Behind the left track of a crop robot, a needle darts about at the height of a hand. We need a guard that closes this side of the bay.

It hangs on the inner face of a sheet-metal strip 740 mm long, whose lower edge is 440 above the path floor. The strip has four holes for M6, 20 above that edge, at 40, 260, 480 and 700 from its front end. The needle works between 31 and 531 from the same end, down to 165 above the path. Ultrasonic sensors stop the machine, needle included, when a person comes within 600.

The guard should close the gap to within 100 of the path floor. On a 15 degree trailer ramp, however, this part of the machine dips to the ground, and the guard must survive that every day. It also meets sun, mud and fertiliser. 30 a year.

A rigid panel this low would strike the ground on the ramp, so the curtain has to fold away and spring back. I use 4 mm EPDM sheet, which stands up to sun and weather and is heavy enough to hang straight.

Rubber does not hold back a hand, though. One can push the curtain aside or reach under it, and the needle passes as close as 130 mm behind it. The curtain only screens the needle against a chance touch; the sensors must guard people, so the machine must never run with them switched off.

It is a plain rectangle, 740 x 400 mm, cut by laser from flat sheet with no tool. The length matches the strip and covers the needle's whole range with more than 200 mm to spare at the rear. The height laps the strip by 40 mm and ends 80 mm above the path floor.

Four 6.6 mm holes stand 20 mm below the top edge, 220 mm apart. That leaves room for washers 25 mm across, which spread the clamping so that the rubber does not tear at the screws. The corners are rounded at 6 mm.

The model, in OpenSCAD:

```openscad
/*
Left skirt.

The sheet is drawn flat about its middle: x points to the rear, y down and z to the machine's middle, so the holes near the top edge lie at y = -180.
The sizes below are the machine's own: x from its middle to the left, y to the rear, z up from the path floor. The front end is at y = 700.
*/

$fn = 96;

RUBBER = 4;
CLEAR_6 = 6.6;
eps = 0.1;

// A flat plate about its middle, its top on z = 0. places: the holes' centres, d: their diameter.
module plate(length, width, t, places, d, corner = 6) {
    translate([0, 0, -t])
        difference() {
            linear_extrude(t)
                offset(r = corner)
                    square([length - 2 * corner, width - 2 * corner], center = true);
            for (p = places)
                translate([p[0], p[1], -eps])
                    cylinder(d = d, h = t + 2 * eps);
        }
}

// rubber, so that it folds away on a ramp
SKIRT_YS = [700, 1440];
SKIRT_ZS = [80, 480];
SKIRT_LAP = 40;

SKIRT_LENGTH = SKIRT_YS[1] - SKIRT_YS[0];
SKIRT_WIDTH = SKIRT_ZS[1] - SKIRT_ZS[0];
SKIRT_BOLTS = [for (x = [-330, -110, 110, 330]) [x, (SKIRT_LAP - SKIRT_WIDTH) / 2]];

plate(SKIRT_LENGTH, SKIRT_WIDTH, RUBBER, SKIRT_BOLTS, CLEAR_6);
```
